In an outrunner motor, this piece joins the magnet ring, the shaft and the propeller. It turns at up to 9,650 rpm. Heights in mm from the motor's mounting face.
- Steel ring: 49 outside, 45.2 bore, top edge at 28.
- Fourteen magnets, each 7.5 wide and with its top at 25, are glued inside the ring and must be evenly spaced.
- Shaft: a 7.03 seat, above an 8.8 collar whose top is at 29.
- Propeller: a flat nylon hub, 20 across with a 6 bore, clamped down at 36 by an M6 nut. It must not slip at 1.4 N m.
- The stator inside is 42 across up to 25; its windings, within 40 across, reach 28.
- Thrust is 62 N, with bending in fast rolls.
- The windings need cooling air.
- Quantity: 4,000 a year.

Ring, shaft and propeller must run on one axis, so I turn the cap from 7075-T6 bar and mill the rest.

A 3 mm spigot, 0.08 mm tight, is pressed into the ring. The 7 mm bore is 0.03 mm tight on the shaft, and the cap's underside sits on the collar at 29, which leaves 1 mm over the windings.

The top tapers from 5.5 mm thick at the hub to 2.5 mm near the rim, following the bending moment. Six windows let air through and leave spokes about 6 mm wide.

Below the spigot, fourteen fingers stand between the magnets. Each seat is 7.56 mm wide, so the spacing comes from the mill and not from the person gluing.

The propeller seat is 19 mm across with twelve shallow grooves, 0.3 mm deep. The nylon hub is pressed into them by the nut, so torque doesn't rest on friction alone.

The model, in CadQuery:

```python
"""Bell cap."""

import cadquery as cq

MOTOR_D = 49
LEAD_IN = 0.3
POLES = 14
MAGNET_W = 7.5
RING_TOP = 28
RING_WALL = 1.9  # carries the magnets' flux below the steel's knee
RING_BORE = MOTOR_D - 2 * RING_WALL
SPIGOT_L, SPIGOT_BORE, SPIGOT_TIGHT = 3, 42.6, 0.08
FINGER_L, FINGER_D, MAGNET_PLAY = 2.5, RING_BORE - 0.1, 0.06  # a finger stands between each two magnets
CAP_CEILING, CAP_RIM, CAP_EDGE, CAP_NECK, SEAT_Z, SEAT_D = 29, 31.5, 1.5, 34.5, 36, 19
CAP_WINDOWS = 6
SERRATIONS, SERRATION_FROM, SERRATION_W, SERRATION_DEPTH = 12, 5.5, 1.5, 0.3  # they bite into the propeller's hub
CAP_WINDOW = [(11, 2.7, 2.2), (19.5, 8, 3), (21.3, 0, 15)]  # half of one
HUB_BORE = 7


def rounded(corners, height):
    """A polygonal prism with a radius at each corner."""
    prism = cq.Workplane("XY").polyline([(x, y) for x, y, _ in corners]).close().extrude(height)
    for x, y, r in corners:
        prism = prism.edges(cq.selectors.NearestToPointSelector((x, y, height / 2))).fillet(r)
    return prism


def about_x(side):
    return side + [(x, -y, r) for x, y, r in side[::-1] if y]


def cap_profile():
    bore, spigot, finger, seat = HUB_BORE / 2, (RING_BORE + SPIGOT_TIGHT) / 2, FINGER_D / 2, RING_TOP - SPIGOT_L
    low = seat - FINGER_L
    return [(bore + LEAD_IN, CAP_CEILING), (SPIGOT_BORE / 2, CAP_CEILING), (SPIGOT_BORE / 2, low), (finger - LEAD_IN, low), (finger, low + LEAD_IN), (finger, seat), (spigot, seat + LEAD_IN),
            (spigot, RING_TOP), (MOTOR_D / 2, RING_TOP), (MOTOR_D / 2, CAP_RIM - CAP_EDGE), (MOTOR_D / 2 - CAP_EDGE, CAP_RIM),
            (SEAT_D / 2, CAP_NECK), (SEAT_D / 2, SEAT_Z - LEAD_IN), (SEAT_D / 2 - LEAD_IN, SEAT_Z), (bore, SEAT_Z), (bore, CAP_CEILING + LEAD_IN)]


cap = cq.Workplane("XZ").polyline(cap_profile()).close().revolve(360, (0, 0, 0), (0, 1, 0))

seats = (  # the magnets' seats
    cq.Workplane("XY", origin=(0, 0, RING_TOP - SPIGOT_L))
    .polarArray(SPIGOT_BORE / 2, 0, 360, POLES)
    .rect(5, MAGNET_W + MAGNET_PLAY)
    .extrude(-FINGER_L)
)
cap = cap.cut(seats)

window = rounded(about_x(CAP_WINDOW), SEAT_Z - CAP_CEILING).translate((0, 0, CAP_CEILING))
for i in range(CAP_WINDOWS):
    cap = cap.cut(window.rotate((0, 0, 0), (0, 0, 1), i * 360 / CAP_WINDOWS))

serrations = (
    cq.Workplane("XY", origin=(0, 0, SEAT_Z))
    .polarArray(SEAT_D / 2, 0, 360, SERRATIONS)
    .slot2D(SEAT_D - 2 * SERRATION_FROM + SERRATION_W, SERRATION_W)
    .extrude(-SERRATION_DEPTH)
)
cap = cap.cut(serrations)

result = cap
```
